A robot's wheel arms swing ±4° under its chassis, and something solid has to end that swing. We need 1,000 of these stops a year, four per robot.

Each hangs from the underside of a 3 mm steel plate, at a 6.6 mm hole, over the flat top of an arm. With the arm level, that top is 86 mm below the plate. The stop acts 40 mm from the arm's pivot. A rubber pad 20 mm across and 5 mm high is bonded to its lower end and makes the contact. Two of the four stand inside coil springs with a 24 mm inner diameter, which must not rub.

When a ridge lifts the robot onto its wheels, one stop takes up to 1,100 N straight upwards. Floor dust and some damp.

At 40 mm from the pivot, 4° of swing moves the arm by 40 x sin 4° = 2.8 mm. The length follows: 86 less 5 for the pad and 2.8 for the gap leaves 78.2 mm.

A plain round post does the job. I take 16 mm bright bar in free-cutting steel, faced to length, chamfered by 0.5 mm and tapped M6, 18 mm deep, in the upper end. A screw from above the plate then holds it. The bar's own surface needs no turning, and zinc plating deals with the damp.

The diameter leaves 4 mm all round inside the spring and most of the pad's 20 mm backed by steel. Strength doesn't decide it: 1,100 N on the 142 mm² that seats against the plate is under 8 MPa.

CAD program (CadQuery, mm):

```python
"""Stop post."""

import cadquery as cq

CHASSIS_Z = 120
ARM_T = 4
ARM_LOW = 30
STOP_GAP = 2.8
PAD_H = 5
POST_D = 16
SPRING_L = CHASSIS_Z - ARM_LOW - ARM_T

STOP_L = SPRING_L - PAD_H - STOP_GAP
STOP_THREAD = 18

post = (
    cq.Workplane("XY")
    .circle(POST_D / 2)
    .extrude(-STOP_L)
    .edges("%CIRCLE")
    .chamfer(0.5)
    .faces(">Z")
    .workplane(centerOption="CenterOfMass")
    .hole(6, STOP_THREAD)
)

result = post
```
